Needed: the rear end plate of a splash-proof servo motor, 50,000 a year. It carries the rear bearing and the encoder. The datum is its joint with the housing; angles run from +x.

- Housing: 80 mm square with corners recessed for the heads of the motor's four M6 mounting screws (on a 90 mm circle, at 45 degrees and every quarter turn), bore 74, sealed by a 1 mm O-ring.
- Bearing 6202 (15 x 35 x 11), from 2 ahead of the joint to 9 behind it. It carries 273 N across and 260 N rearward, and is held both ways. A screwed plate clamps it from behind: three M3 at radius 21, at 30, 150 and 270 degrees.
- Potted winding: from radius 22.2 outward it ends 3.8 ahead of the joint.
- Encoder carrier: lies 8 behind the joint, bore 51.9, must be true to the bearing; two M3 at x +-31.5.
- Four M4 tie screws at radius 42, 31 degrees; four M3 for the cover at radius 41.6, -31 degrees; both repeat every quarter turn.
- A 1.4 mm earth wire passes at (-6.2, -30.6) to an M3 screw at (7, -31.2) on bare metal.

At this volume a die-casting in A380 gives the pocket, ribs and bosses for nothing, and only the fits and joint faces are turned.

The bearing's 35 K6 seat opens to the rear, beside a 51.8 mm register for the carrier. Both can be turned in one clamping, so the encoder runs true to the shaft. In front, a 2 mm lip with a 30 mm bore stops the outer ring. Behind, the ring stands 0.2 proud of the register, so the screwed plate grips the bearing and not the casting.

The spigot is 73.96 mm and reaches 3.5 mm forward, clear of the winding by 0.3. Its groove has a 72.4 floor, which leaves 0.8 mm for the 1 mm O-ring, a squeeze of a fifth.

Between hub and spigot the plate is cored out to a 3 mm web with six ribs. Bosses give the M3 threads in the web more length. The turned faces are masked from paint, which leaves bare metal for the earth.

The part in build123d (millimetres):

```python
"""Rear shield.

z is measured from the motor's mounting face, positive toward the shaft's tip: the joint with the housing lies at z = -84.
"""

from math import atan2, cos, degrees, hypot, radians, sin, tan
from build123d import *

FRAME = 80
HALF = FRAME / 2
SHIELD_Z = -84
COVER_Z = -92
NOTCH_WALL, NOTCH_ROOT, NOTCH_LIP, NOTCH_R = 26, 27.2, 25.5, 4.5  # clears an M6 cap screw's head
TIE_R, TIE_ANGLE = 42, 31
TIE_HOLE = 4.5
BORE_D = 74
SPIGOT_D, SPIGOT_L, SPIGOT_BORE = 73.96, 3.5, 70
GROOVE_D = 72.4
GROOVE_W = 1.4
GROOVE_BACK = 1.5
WEB_Z = -89
REAR_HUB_D = 41
RIB_T = 2.2
REAR_RIBS = 6
REAR_RIB_Z = -86.8
DRAFT = 1
CORE_DRAFT = 3
STOCK = 0.5
LEAD_IN = 0.4
REGISTER_D, REGISTER_Z = 51.8, -92.8  # centres the encoder
REAR_BEARING, REAR_BEARING_Z = (15, 35, 11), REGISTER_Z - 0.2  # 6202, proud by more than its width's tolerance, so that the retainer grips
REAR_SEAT_Z = REAR_BEARING_Z + REAR_BEARING[2]
LIP_D, LIP_T = 30, 2
RETAINER_R = 21
RETAINER_ANGLE = 30
RETAINER_BOSS_Z = -85
RETAINER_THREAD_L = 5.3
EARTH_HOLE, EARTH_HOLE_D, EARTH_STUD = (-6.2, -30.6), 6, (7, -31.2)
CARRIER_EAR_R = 31.5
COVER_SCREW_R, COVER_SCREW_ANGLE = 41.6, -31


def polar(r, angle):
    return r * cos(radians(angle)), r * sin(radians(angle))


def around(corners, count):
    """Corners (x, y, radius) repeated evenly round the axis."""
    return [corner for k in range(count) for corner in turned(corners, k * 360 / count)]


def turned(corners, angle):
    """Corners, turned about the axis."""
    return [(*polar(hypot(x, y), degrees(atan2(y, x)) + angle), r) for x, y, r in corners]


def outline(corners, z=0):
    """A level polygon through corners (x, y, radius)."""
    with BuildSketch(Plane.XY.offset(z)) as sketch:
        Polygon(*[corner[:2] for corner in corners], align=None)
        for radius in sorted({r for _, _, r in corners if r}):
            fillet([v for v in sketch.vertices() if any(r == radius and hypot(v.X - x, v.Y - y) < 1e-4 for x, y, r in corners)], radius)
    return sketch.sketch


def half_section(*points):
    """Half the section of a round piece, through points (diameter, z)."""
    with BuildSketch(Plane.XZ) as sketch:
        Polygon(*[(d / 2, z) for d, z in points], align=None)
    return sketch.sketch


def rim(part, d, z):
    """The round edges of that diameter, at that height, about the axis."""
    return [e for e in part.edges().filter_by(GeomType.CIRCLE) if abs(e.radius - d / 2) < 1e-3 and (e.arc_center - Vector(0, 0, z)).length < 1e-3]


def lean(depth, angle=CORE_DRAFT):
    """What draft adds to a diameter over that depth."""
    return 2 * depth * tan(radians(angle))


BODY = around([(NOTCH_WALL, -HALF, 1.5), (NOTCH_WALL, -NOTCH_ROOT, NOTCH_R), (HALF, -NOTCH_LIP, 0.8)], 4)
TIE_SCREWS = [polar(TIE_R, TIE_ANGLE + 90 * k) for k in range(4)]
COVER_SCREWS = [polar(COVER_SCREW_R, COVER_SCREW_ANGLE + 90 * k) for k in range(4)]
RETAINER_SCREWS = [polar(RETAINER_R, RETAINER_ANGLE + 120 * k) for k in range(3)]
CARRIER_SCREWS = [(CARRIER_EAR_R, 0), (-CARRIER_EAR_R, 0)]
UP = (Align.CENTER, Align.CENTER, Align.MIN)


def at_height(spots, z):
    return [(x, y, z) for x, y in spots]


def oring_groove(floor, mouth, z):
    return half_section((floor, z - GROOVE_W / 2), (mouth, z - GROOVE_W / 2), (mouth, z + GROOVE_W / 2), (floor, z + GROOVE_W / 2))


def shield_casting():
    hub_end, spigot_end, back = REAR_SEAT_Z + LIP_T + STOCK, SHIELD_Z + SPIGOT_L + STOCK, REGISTER_Z - STOCK
    seat, lip = REAR_BEARING[1] - 0.6, LIP_D - 0.8
    with BuildPart() as casting:
        extrude(outline(BODY, COVER_Z - STOCK), amount=SHIELD_Z - COVER_Z + 2 * STOCK, taper=DRAFT)
        revolve(half_section((0, back), (REGISTER_D + 1, back), (REGISTER_D + 1.2, COVER_Z), (0, COVER_Z)))
        revolve(half_section((0, SHIELD_Z), (BORE_D + 1.4, SHIELD_Z), (BORE_D + 1, spigot_end), (SPIGOT_BORE - 2, spigot_end), (SPIGOT_BORE - 2, hub_end), (0, hub_end)))
        # Pocket, with ribs and screw bosses on its floor
        hub_root, wall_root = REAR_HUB_D + lean(hub_end - WEB_Z), SPIGOT_BORE - lean(spigot_end - WEB_Z)
        revolve(half_section((REAR_HUB_D, hub_end), (SPIGOT_BORE + lean(hub_end - spigot_end), hub_end), (wall_root, WEB_Z), (hub_root, WEB_Z)), mode=Mode.SUBTRACT)
        fillet(rim(casting, hub_root, WEB_Z) + rim(casting, wall_root, WEB_Z), 1.2)
        with BuildSketch(Plane.XY.offset(WEB_Z - 0.5)):
            with PolarLocations((REAR_HUB_D + SPIGOT_BORE) / 4, REAR_RIBS, RETAINER_ANGLE):
                Rectangle(17, RIB_T)
            for x, y in (*CARRIER_SCREWS, EARTH_STUD):
                with PolarLocations(hypot(x, y) + 1, 1, degrees(atan2(y, x))):
                    RectangleRounded(8.5, 6.5, 2)
        extrude(amount=REAR_RIB_Z - WEB_Z + 0.5, taper=CORE_DRAFT)
        with Locations(*at_height(RETAINER_SCREWS, WEB_Z - 0.5)):
            Cone(3.5, 3.2, RETAINER_BOSS_Z - WEB_Z + 0.5, align=UP)
        # Cored bore
        revolve(half_section((0, back), (seat, back), (seat - lean(REAR_BEARING[2], 2.5), REAR_SEAT_Z - STOCK), (lip, REAR_SEAT_Z - STOCK),
                             (lip - lean(LIP_T + 1), hub_end), (0, hub_end)), mode=Mode.SUBTRACT)
        fillet(rim(casting, seat - lean(REAR_BEARING[2], 2.5), REAR_SEAT_Z - STOCK), 0.8)
    return casting.part


seat, hub_end, spigot_end, c = REAR_BEARING[1], REAR_SEAT_Z + LIP_T, SHIELD_Z + SPIGOT_L, LEAD_IN
with BuildPart() as shield:
    add(shield_casting())
    # Turned faces: back, register, bearing seat K6 and spigot
    revolve(half_section((2 * FRAME, COVER_Z), (REGISTER_D, COVER_Z), (REGISTER_D, REGISTER_Z + 0.3), (REGISTER_D - 0.6, REGISTER_Z), (seat + 2 * c, REGISTER_Z),
                         (seat, REGISTER_Z + c), (seat, REAR_SEAT_Z), (LIP_D, REAR_SEAT_Z), (LIP_D, hub_end), (REAR_HUB_D + 6, hub_end), (REAR_HUB_D + 6, spigot_end),
                         (SPIGOT_D - 2 * c, spigot_end), (SPIGOT_D, spigot_end - c), (SPIGOT_D, SHIELD_Z), (2 * FRAME, SHIELD_Z)), mode=Mode.INTERSECT)
    revolve(oring_groove(GROOVE_D, BORE_D + 1, SHIELD_Z + GROOVE_BACK), mode=Mode.SUBTRACT)
    with Locations(*at_height(TIE_SCREWS, SHIELD_Z)):
        Hole(TIE_HOLE / 2)
    with Locations(*at_height([*COVER_SCREWS, *CARRIER_SCREWS, EARTH_STUD], SHIELD_Z)):
        Hole(1.5)  # M3
    with Locations(*at_height(RETAINER_SCREWS, REGISTER_Z)):
        Cylinder(1.5, RETAINER_THREAD_L, align=UP, mode=Mode.SUBTRACT)  # M3
        Cylinder(1.25, RETAINER_THREAD_L + 1, align=UP, mode=Mode.SUBTRACT)
    with Locations((*EARTH_HOLE, SHIELD_Z)):
        Hole(EARTH_HOLE_D / 2)

result = shield.part
```
